The two rear legs of a spraying drone tend to spread when it lands. A cross member ties them together. One per aircraft, 20,000 a year.

Requirements:
- The legs are round tubes, 25 mm across, with their axes 390 mm apart where the member meets them.
- At each leg a two-part clamp holds the member in a round seat of 18 mm. The seat reaches from the leg's surface to 44 mm from the leg's axis.
- The member must not force the legs apart when the clamps close.
- Load along its axis, pull or push: 510 N, from a 2 g landing with a sideways slide.
- It hangs in wet crops, spray and fertiliser, and must add little mass.

A straight tube does this job with one saw cut at each end. I choose drawn 6061-T6, 18 mm across to fill the clamps' seats, with a 1.5 mm wall, and anodise it against fertiliser.

The section is 77.7 mm², so 510 N gives 6.6 MPa. In compression, with hinged ends, the tube would buckle at about π² × 70,000 × 2,668 / 361² = 14.1 kN. The load leaves a large reserve for knocks in the field.

The free distance between the legs is 390 − 25 = 365 mm. The tube is 361 mm long, which leaves 2 mm at each end, 4 mm in all. A close fit, with 0.1 mm at each end, would be too little: a saw cut can be off by 0.3 mm, and each leg, a bent tube, by a millimetre or so. Two cuts and two legs make about 2.6 mm together, and the tube would force the legs apart. 29.5 mm of each end lies in a clamp. There are no holes, because the clamps hold by grip alone.

CAD program (OpenSCAD, mm):

```openscad
// Rear leg brace.

$fn = 96;

leg_y = 195;
skid_d = 25;
brace_d = 18;
brace_wall = 1.5;
brace_gap = 2; // at each end, for the saw cut and the spread of the bent legs
brace_half = leg_y - skid_d / 2 - brace_gap;
eps = 0.01;

difference() {
    cylinder(d = brace_d, h = 2 * brace_half, center = true);
    cylinder(d = brace_d - 2 * brace_wall, h = 2 * (brace_half + eps), center = true);
}
```
